This link lets a crank drive the displacer plunger of a small Stirling engine. Distances are from the crankshaft's axis, which lies on the plunger's line of travel.
- The crank pin is 2 mm across, at 6 mm radius. A second link shares it, which leaves 1.3 mm along the pin for this one.
- The plunger's pin is also 2 mm across. It must travel between 26 and 38 mm from the axis.
- That pin crosses a slot at least 2.8 mm wide, whose floor lies 3.5 mm beyond the pin's centre.
- Load: 10 N, push and pull, at up to 2,000 rpm.
- It runs with little or no oil, in plain view.
- 40,000 are needed each year.

The travel fixes the length: midway between 26 and 38 mm is 32 mm between holes.

I blank the link from 1 mm DC01 strip and brass-plate it, since it is on show. One millimetre leaves 0.3 mm of side play on the crank pin. Both holes are 2.1 mm, 0.1 mm over the pins, so small errors of alignment do not bind the joint.

The plunger's eye has a 3 mm radius, which leaves 0.5 mm to the slot's floor. The crank's eye has room and gets 4 mm. The webs round the holes are 1.95 mm or more, almost twice the thickness, so they pierce cleanly.

Hollow flanks of 70 mm radius take weight from the middle and leave a waist of 3.4 mm. There, 10 N gives about 3 MPa, and the link is far from buckling at this length.

The model, in FreeCAD:

```python
"""Displacer link. The origin is the centre of the crank pin's hole, not the crankshaft's axis; x runs to the plunger's pin."""

import math
import FreeCAD as App
import Part
from FreeCAD import Vector

LINK_T = 1
PLAY = 0.1
PIN_D = 2
DISPLACER_LINK = (32, 4, 3, 70)


def apex(length, from_a, from_b):
    """The point above the line between the eyes that lies at these distances from their centres."""
    x = (from_a**2 + length**2 - from_b**2) / (2 * length)
    return x, math.sqrt(from_a**2 - x**2)


def link(length, big_eye, small_eye, flank):
    """Two eyes joined by hollow flanks of the given radius."""
    hx, hy = apex(length, big_eye + flank, small_eye + flank)

    # where the upper flank touches the eyes
    big_share = big_eye / (big_eye + flank)
    small_share = small_eye / (small_eye + flank)
    bx, by = hx * big_share, hy * big_share
    sx, sy = length + (hx - length) * small_share, hy * small_share

    outline = Part.Wire([
        Part.Arc(Vector(bx, by, 0), Vector(hx, hy - flank, 0), Vector(sx, sy, 0)).toShape(),
        Part.Arc(Vector(sx, sy, 0), Vector(length + small_eye, 0, 0), Vector(sx, -sy, 0)).toShape(),
        Part.Arc(Vector(sx, -sy, 0), Vector(hx, flank - hy, 0), Vector(bx, -by, 0)).toShape(),
        Part.Arc(Vector(bx, -by, 0), Vector(-big_eye, 0, 0), Vector(bx, by, 0)).toShape(),
    ])
    body = Part.Face(outline).extrude(Vector(0, 0, LINK_T))
    holes = [
        Part.makeCylinder((PIN_D + PLAY) / 2, LINK_T, Vector(x, 0, 0))
        for x in (0, length)
    ]
    return body.cut(holes)


result = link(*DISPLACER_LINK)
Part.show(result)
```
